- Holds a 5 mm round infrared emitter in a small flying toy and keeps its light from leaking sideways. One shape serves two kinds of place.
- Emitter: 5.0 mm body, 7.6 mm long from its flange to the lens tip; flange 5.8 mm across. It is pushed in from behind.
- Side places (two): a 1.4 mm plate with a 6.0 mm round hole. The sleeve is pushed out through it from behind, without tools, and must stay.
- Floor place (one): measured inward from the floor's outer face, a conical hole 6.0 mm wide at 0 and 7.0 mm at 0.9. A ring, 6.1 mm inside and 7.3 mm outside, faces it at 9.8 mm. The sleeve is trapped between them and may stand out 0.2 mm.
- Hard landings throw the floor sleeve outward, against the cone.
- 600,000 a year.

A soft part can snap into the plate and grip the emitter without any other fastening, so I choose black TPE, injection moulded. The pigment must be carbon black, which stops stray infrared; some black dyes let it through.

The sleeve is 6.6 mm across. A groove 6.2 mm in diameter and 1.6 mm wide takes the 1.4 mm plate, and its neck is 0.2 mm tight in the hole. The shoulders overlap the plate by 0.3 mm all round: little enough to push through, enough to stay.

The bore is 4.8 mm at the emitter's seat and opens slightly toward the mouth. With a length of 10 mm the lens lies at least 2.4 mm behind the mouth, which shades it.

At the floor, the chamfered nose rests in the cone and the rear meets the ring with about 0.1 mm of squeeze. The load of a hard landing then goes into the cone, not into the grip on the emitter. In the tool, two jaws form the groove and open first.

CAD program (CadQuery, mm):

```python
"""Sensor sleeve."""

import math
import cadquery as cq

DRAFT = 1
RIB_DRAFT = 0.6
PLAY = 0.2  # between a moulding and what slips into it
LEAD_IN = 0.3
HOLDER_PLATE = 1.4
LED_D = 5
SLEEVE_D, SLEEVE_L = 6.6, 10
SLEEVE_GRIP, SEAT_L = 0.2, 2.8  # the soft sleeve is this tight on its emitter and in its holder
GROOVE_AT, GROOVE_D, GROOVE_W = 2.2, 6.2, HOLDER_PLATE + PLAY


def tan(degrees):
    return math.tan(math.radians(degrees))


def make_sensor_sleeve():
    """Mouth at the origin, the emitter's seat toward -z. Like a grommet, it is pushed through its holder until the groove snaps in."""
    r, neck, bore, shoulder = SLEEVE_D / 2, GROOVE_D / 2, (LED_D - SLEEVE_GRIP) / 2, -GROOVE_AT - GROOVE_W
    nose, rear = r - GROOVE_AT * tan(DRAFT), r - (SLEEVE_L + shoulder) * tan(RIB_DRAFT)
    mouth = bore + (SLEEVE_L - SEAT_L) * tan(RIB_DRAFT)
    outside = [
        (nose - LEAD_IN, 0),
        (nose, -2 * LEAD_IN),
        (r, -GROOVE_AT),
        (neck, -GROOVE_AT),
        (neck, shoulder),
        (r, shoulder),
        (rear, -SLEEVE_L),
    ]
    inside = [
        (bore + LEAD_IN / 2, -SLEEVE_L),
        (bore, LEAD_IN - SLEEVE_L),
        (bore, SEAT_L - SLEEVE_L),
        (mouth, 0),
    ]
    return cq.Workplane("XZ").polyline(outside + inside).close().revolve(360, (0, 0), (0, 1))


result = make_sensor_sleeve()
```
